Each removable wing panel of a drone is carried by a carbon tube, which is bonded into the panel and slides into a sleeve in the centre panel. The tube's outer end must be tied to the panel's shear web, 276 mm outboard of the root rib. This small piece does that: two per aircraft, 80 a year.

Frame: y aft from the centre panel's leading edge, h up from the centre panel's underside. The panel is swept: at this piece its own leading edge lies at y 15.
- Tube: 19.9 across, centred at y 115, h 16.5. It ends 6 mm beyond the piece's middle.
- Web: a vertical sheet 3 thick at y 95, with strips 8 wide and 1 thick along its top and bottom. It is slotted from below to half its height here.
- Skins: inner faces at h 1.5 and about 29 at y 115, following the shared section.
- Foam strips lie ahead of y 73.5 and behind y 130.

In a 3 g pull-up the tube presses down with 150 N.

Only a short bridge is needed between tube and web, so the rib stops at y 76 and 129.5 and leaves the foam alone. It is flat and bonded to skins, web and tube: 3 mm plywood, laser-cut.

The tube sits in a 20.2 mm hole. Its 150 N bears on 20 × 3 mm, or 2.5 MPa. The wood under the hole is 4.7 mm deep and bonded to the lower skin, which backs it against the downward load. Above the hole about 2.5 mm remain, and behind it 4.4, enough to keep the ring closed.

A slot 3.3 mm wide, open upward from half height, halves the rib into the web. The two lock square before the glue sets. Notches at top and bottom clear the web's strips.

The part in FreeCAD (millimetres):

```python
"""Joiner rib, drawn flat: x is the frame's y, y is its h, and z runs through the thickness."""

import math
import FreeCAD as App
import Part
from FreeCAD import Vector

GLUE = 0.19
PLY = 3
PLAY = 0.3
INCIDENCE = 2
ROOT_CHORD, TIP_CHORD, TIP_SWEEP = 270, 188, 41
JOINT_X = 422
TIP_X = 1164
CAMBER, CAMBER_AT, THICKNESS, FLAT_FROM = 0.04, 0.4, 0.12, 0.15
SKIN, EDGE = 1, 1.2  # wall, and half the blunt trailing edge
WEB_Y, CAP_W, CAP_T = 95, 8, 1  # shear web and its carbon caps
SPAR_Y = 115
SPAR_H = 16.5
JOINER_D = 20
JOINER_RIB = 700
JOINER_RIB_Y = (76, 129.5)
NOSE_H = ROOT_CHORD * math.sin(math.radians(INCIDENCE)) + EDGE
INSIDE = SKIN + GLUE


def sin(a):
    return math.sin(math.radians(a))


def cos(a):
    return math.cos(math.radians(a))


def tan(a):
    return math.tan(math.radians(a))


def spline(points):
    curve = Part.BSplineCurve()
    curve.interpolate(Points=points, Parameters=[float(k) for k in range(len(points))])
    return curve.toShape()


def chain(*runs):
    """A closed wire: each run of points is a spline, and straight lines join the runs."""
    edges = []
    for run, after in zip(runs, runs[1:] + runs[:1]):
        if len(run) > 1:
            edges.append(spline(run))
        if (run[-1] - after[0]).Length > 1e-6:
            edges.append(Part.LineSegment(run[-1], after[0]).toShape())
    return Part.Wire(edges)


def naca(s, thickness):
    return 5 * thickness * (0.2969 * math.sqrt(s) - 0.126 * s - 0.3516 * s ** 2 + 0.2843 * s ** 3 - 0.1036 * s ** 4)


def back(s, chord):
    """The wing's upper surface over its chord line, at the fraction s of the chord."""
    reach = CAMBER_AT if s < CAMBER_AT else 1 - CAMBER_AT
    return chord * (CAMBER * (1 - ((s - CAMBER_AT) / reach) ** 2) + naca(s, THICKNESS)) + EDGE * s


def belly(s, chord):
    """The underside: a round nose that runs into a flat."""
    return -(EDGE + chord * (1 - s) * tan(INCIDENCE)) * math.sqrt(1 - (1 - min(s / FLAT_FROM, 1)) ** 2)


def surface(height, nose, chord, inset=0.0, last=1.0, count=20):
    """(y, z) along one side of a section from its nose, moved inward by inset."""
    points = [(nose + inset, 0)]
    for k in range(1, count + 1):
        s = last * (k / count) ** 2
        z = height(s, chord)
        lean = math.atan2(abs(z) - abs(height(s - 1e-6, chord)), 1e-6 * chord)
        points.append((nose + s * chord + inset * math.sin(lean), z - math.copysign(inset, z) * math.cos(lean)))
    return points


def taper(x):
    return (abs(x) - JOINT_X) / (TIP_X - JOINT_X)


def station(t):
    """Nose and chord, from t = 0 in the centre panel to 1 at the winglet."""
    return TIP_SWEEP * t, ROOT_CHORD + (TIP_CHORD - ROOT_CHORD) * t


def level(y, z):
    return y * cos(INCIDENCE) + z * sin(INCIDENCE), NOSE_H - y * sin(INCIDENCE) + z * cos(INCIDENCE)


def top_h(t, y):
    nose, chord = station(t)
    z = back((y - nose) / chord, chord)
    return level(y, back((y - z * sin(INCIDENCE) - nose) / chord, chord))[1]


def under_h(t):
    return (ROOT_CHORD - sum(station(t))) * sin(INCIDENCE)


def foil_runs(nose, chord, inset=0.0, last=1.0):
    """Upper side, and the lower side's nose and far end."""
    return (surface(back, nose, chord, inset, last), surface(belly, nose, chord, inset, FLAT_FROM, 8),
            [(nose + last * chord, belly(last, chord) + inset)])


def cap_faces(t):
    """Heights of the two spar caps' outer faces; under the tapered skin the upper one lies deeper."""
    return under_h(t) + INSIDE, top_h(0, WEB_Y) * (1 - t) + top_h(1, WEB_Y) * t - INSIDE - (0.1 if t else -0.02)


def block(y, h, length, width):
    """A box right through the plate, centred on y and rising from h."""
    return Part.makeBox(length, width, PLY + 2, Vector(y - length / 2, h, -1))


t = taper(JOINER_RIB + PLY / 2)
tube = JOINER_D - 0.1
ends = JOINER_RIB_Y

nose, chord = station(t)
upper, front, rear = foil_runs(nose, chord, INSIDE, 0.92)
low, high = cap_faces(t)
outline = Part.Face(chain(*[[Vector(*level(*p), 0) for p in run] for run in (front, rear, upper[::-1])]))
rib = outline.extrude(Vector(0, 0, PLY))

rib = rib.cut(block(WEB_Y, low + CAP_T + 0.1 - 4, CAP_W + PLAY, 4))
rib = rib.cut(block(WEB_Y, high - CAP_T - 0.1, CAP_W + PLAY, 4))
rib = rib.cut(block(WEB_Y, (low + high) / 2, PLY + PLAY, 30))
rib = rib.cut(Part.makeCylinder((tube + PLAY) / 2, PLY + 2, Vector(SPAR_Y, SPAR_H, -1)))
rib = rib.common(block(sum(ends) / 2, -40, ends[1] - ends[0], 80))

result = rib.removeSplitter()
Part.show(result)
```
